A plate heat exchanger in a helium compressor, 76 mm wide, 310 high and 78 thick, is held upright over the steel deck by this one part, 1,500 a year. With x from the exchanger's middle, y backward from its back and heights from the deck, its underside is at 79 mm, two M6 studs stick 12 mm out of its back at x = 0, heights 164 and 304, and M6 nuts lie in the deck at x = 16, y = −14 and x = −21, y = 26. It is already piped when the part comes in from the −x side, past 18 mm water stubs at x = 21, height 95, and x = −21, height 373, and a 12.7 mm tube that runs down at x = −21, y = 43; full it weighs under 5 kg, and the cabinet may take 1 g sideways.

Because the exchanger is piped first, the bracket has to slip in behind it from one side. It is an angle of 3 mm DC01 sheet, laser cut, folded and powder coated, with a 76 mm face and a 50 mm flange on the −x side, outside the falling tube and 7.6 mm clear of it. A notch open to the +x edge lets the lower stub pass with 3 mm round it; the top ends at 324 mm, 40 mm under the upper stub. The face folds forward into a toe below the exchanger, and the flange folds inward into a heel, so each reaches its nut. At 1 g sideways the bolts, 37 mm apart, see 49 N × 234 mm / 37 mm = 310 N. That bends the heel at 310 N × 15.5 mm / (44 × 3² / 6 mm³) = 73 MPa, which the steel bears.

The model, in OpenSCAD:

```openscad
// Exchanger bracket.

$fn = 96;

eps = 0.01;
CLEAR_6 = 6.6;  // clearance hole
CASTOR_H = 70;
BASE_T = 3;
DECK = CASTOR_H + BASE_T;
WATER_IN_Z = 168;
EXCHANGER_Z = 307;
EXCHANGER_W = 76;
EXCHANGER_ACROSS = 42;
EXCHANGER_STUDS = [-70, 70];
BRACKET_DEEP = 50;  // its flange
BRACKET_FEET = [[16, -14], [-21, 26]];  // the bolts of toe and heel
STAND_FOOT = 28;


// A rectangle from the origin, rounded at the origin only.
module rounded_corner(size, r) {
    hull() {
        translate([r, r]) circle(r);
        translate([r, 0]) square([size.x - r, size.y]);
        translate([0, r]) square([size.x, size.y - r]);
    }
}

// The section of a bent strip, its outer corner at the origin; the inside radius is one thickness.
module strip(a, b, t) {
    difference() {
        rounded_corner([a, b], 2 * t);
        translate([t, t]) rounded_corner([a, b], t);
    }
}

// An upright angle with its face on y = 0 and its flange on the left; the face is folded out into a toe, the flange in into a heel.
module stand(wide, deep, height, feet) {
    t = BASE_T;
    edge = -wide / 2;
    difference() {
        union() {
            translate([edge, 0, 2 * t])
                linear_extrude(height - 2 * t)
                    strip(wide, deep, t);
            // toe
            translate([edge + 2 * t, t, 0])
                rotate([90, 0, 90])
                    linear_extrude(wide - 2 * t)
                        mirror([1, 0]) strip(STAND_FOOT, 3 * t, t);
            // heel
            translate([edge, deep, 0])
                rotate([90, 0, 0])
                    linear_extrude(deep - 2 * t)
                        strip(STAND_FOOT, 3 * t, t);
        }
        for (p = feet)
            translate([p.x, p.y, -eps])
                cylinder(d = CLEAR_6, h = t + 2 * eps);
    }
}


difference() {
    stand(EXCHANGER_W, BRACKET_DEEP, EXCHANGER_Z - DECK + EXCHANGER_STUDS[1] + 20, BRACKET_FEET);

    for (z = EXCHANGER_STUDS)
        translate([0, -eps, EXCHANGER_Z - DECK + z])
            rotate([-90, 0, 0])
                cylinder(d = CLEAR_6, h = BASE_T + 2 * eps);

    // the water stub passes
    translate([EXCHANGER_W / 2, BASE_T + eps, WATER_IN_Z - DECK])
        rotate([90, 0, 0])
            linear_extrude(BASE_T + 2 * eps)
                offset(r = 6)
                    square([EXCHANGER_W - EXCHANGER_ACROSS + 24 - 2 * 6, 24 - 2 * 6], center = true);
}
```
